When a ship's crane is parked at sea, a loose 20 mm steel bar is pushed through under its telescopic hoist, so that the hoist cannot sink. One ear on each side of the hoist's outer column carries an end of that bar.

- The column is a welded steel box, 240 mm square. Measure from the lower edge of its side face and from that face's upright middle line.
- Bar centre: 17 mm below the edge, 45 mm to one side of the middle line.
- A weld seam runs up the middle line. An M8 screw head sits 38 mm to the same side, 100 mm above the edge.
- The parked tubes and arms weigh 250 kg. Allow double for the sea's motion: 2.5 kN on each ear.
- The bar is put in and taken out by hand, in salt air.
- Eight a year.

The bar lies below the column, so the ear has to hang from the side face and reach under its edge. A flat tab does this. It is laser-cut from 10 mm S355, which welds to the column, and the hole is cut in the same pass.

The tab is 60 mm wide and 110 mm high. It laps 63 mm up the column, enough for a weld down both sides. Its top stops well short of the screw head, and its near side stays 15 mm from the seam.

The 22 mm hole gives the bar 2 mm of play, so it threads through both ears by hand. Under 2.5 kN the bar bears on the ear with 2,500/(20 × 10) = 12.5 MPa. The round lower end leaves 19 mm of steel around the hole.

The ears do not hold the bar endways. Until the hoist rests on it, a rolling ship can slide a plain bar out, and the hoist is then free to sink. So a plain bar must not be used, and the bar's designer is asked for a 30 mm head at one end, too big for the 22 mm hole, and a 6 mm linchpin through the other. The ears measure 240 + 2 × 10 = 260 mm over their outer faces, so 265 mm between head and linchpin leaves 5 mm of play.

The model, in CadQuery:

```python
"""Lock ear. Takes the 20 mm bar that holds the inner tube up at sea; it is taken out for work, and left out here.

The origin is the bar's centre, halfway through the plate, and y runs up. The column's lower edge lies at y = 17, and the middle line of its side face at x = -45.
"""

import cadquery as cq

EAR = (60, 110, 10)

result = (
    cq.Workplane("XY")
    .moveTo(-EAR[0] / 2, 0)
    .threePointArc((0, -EAR[0] / 2), (EAR[0] / 2, 0))
    .lineTo(EAR[0] / 2, EAR[1] - EAR[0] / 2)
    .lineTo(-EAR[0] / 2, EAR[1] - EAR[0] / 2)
    .close()
    .moveTo(0, 0)
    .circle(22 / 2)
    .extrude(EAR[2] / 2, both=True)
)
```
